This part carries the left front wheel's spindle and turns it about the kingpin. Datum: where the kingpin and wheel axes cross; x outboard, y rearward, z up.

- Fork faces at z = ±20. Kingpin 12 mm, in two flanged bushes: 14 mm outside, 12 mm long with a flange 1 mm thick and 20 mm wide.
- Spindle: 20.05 mm, inner end at x = 12, with a 6 mm cross hole at x = 24. The hub's back is at x = 39.
- Tie rod: joint on an M8 screw at (−23, 73), seated at z = 19; up to 1.4 kN.
- Wheel load: 930 N upward at x = 80.
- At 33° of lock it must meet a fixed stop, 10 mm in diameter, at (−43, 14.3), z = 14 to 20.
- Wet, gritty surroundings. 60 a year.

Three directions have to agree here: kingpin, spindle and steering arm. Welding them together would pull the bores out of square, and a forging die doesn't pay at 60 a year. I mill it from one block of 42CrMo4 in three set-ups.

The body is 34 mm wide and 37.4 mm high. With both bush flanges it leaves 0.6 mm play in the fork. The spindle's bore is 25 mm deep from a nose at x = 36, which stops it 4 mm short of the bush bore. The spindle is pressed in, and a 6 mm cross pin stops it turning or creeping out. The pin's hole is no part of the three set-ups: it is finished through knuckle and spindle together once the spindle is in, since two holes drilled apart wouldn't line up.

The steering arm is only 10 mm thick and flush with the top, where the joint sits. At its root, about 25 mm wide, 1.4 kN gives some 75 MPa. The hardened steel is there for knocks, since a bent arm would spoil the steering. Its straight inner flank is the face that meets the stop.

The model, in build123d:

```python
"""Knuckle left."""

from functools import cache
from build123d import *

LEFT, RIGHT = SIDES = (1, -1)  # the steered end, at -y, is the front
BEARING_D = 20
BUSH_OD = 14
KNUCKLE_W, KNUCKLE_NOSE, KNUCKLE_TOP, KNUCKLE_H, KNUCKLE_ARM_T, SPINDLE_DEEP = 34, 36, 19, 37.4, 10, 25
CROSS_PIN_X = 12  # behind the knuckle's nose
BALL_AT = (-23, 73)
KNUCKLE_FLANK = ((BALL_AT[0] - 15, BALL_AT[1] + 8), (-17, KNUCKLE_W / 2))  # the inner edge of the steering arm


def outline(points):
    """A face through (x, y) corners; a third number rounds the corner."""
    face = Face(Wire.make_polygon([p[:2] for p in points]))
    for x, y, r in (p for p in points if len(p) > 2):
        face = face.fillet_2d(r, [face.vertices().sort_by_distance((x, y, 0))[0]])
    return face if face.normal_at().Z > 0 else -face


def rod(d, start, end, mode=Mode.ADD):
    way = Vector(end) - Vector(start)
    add(Solid.make_cylinder(d / 2, way.length, Plane(origin=start, z_dir=way)), mode=mode)


SPRING_PIN_D = 6  # nominal diameter: that of the drilled hole


def knuckle_outline(side):
    half, (x, y) = KNUCKLE_W / 2, BALL_AT
    corners = [(-17, -half, 10), (KNUCKLE_NOSE, -half, 2), (KNUCKLE_NOSE, half, 2), (8, half, 10), (x + 8, y + 12, 9), (*KNUCKLE_FLANK[0], 9), (*KNUCKLE_FLANK[1], 20)]
    return outline([(side * x, y, r) for x, y, r in corners])


def knuckle(side):
    with BuildPart() as part:
        extrude(Pos(0, 0, KNUCKLE_TOP - KNUCKLE_H) * knuckle_outline(side), KNUCKLE_H)
        with Locations((0, KNUCKLE_W / 2 + 1, KNUCKLE_TOP - KNUCKLE_ARM_T)):
            Box(120, 100, KNUCKLE_H, align=(Align.CENTER, Align.MIN, Align.MAX), mode=Mode.SUBTRACT)
        Hole(BUSH_OD / 2)
        with Locations((side * BALL_AT[0], BALL_AT[1])):
            Hole(4)
        rod(BEARING_D, (side * KNUCKLE_NOSE, 0, 0), (side * (KNUCKLE_NOSE - SPINDLE_DEEP), 0, 0), Mode.SUBTRACT)
        rod(SPRING_PIN_D, *((side * (KNUCKLE_NOSE - CROSS_PIN_X), y, 0) for y in (-KNUCKLE_W / 2, KNUCKLE_W / 2)), Mode.SUBTRACT)
    return part.part


@cache
def make_knuckle_left():
    return knuckle(LEFT)


result = make_knuckle_left()
```
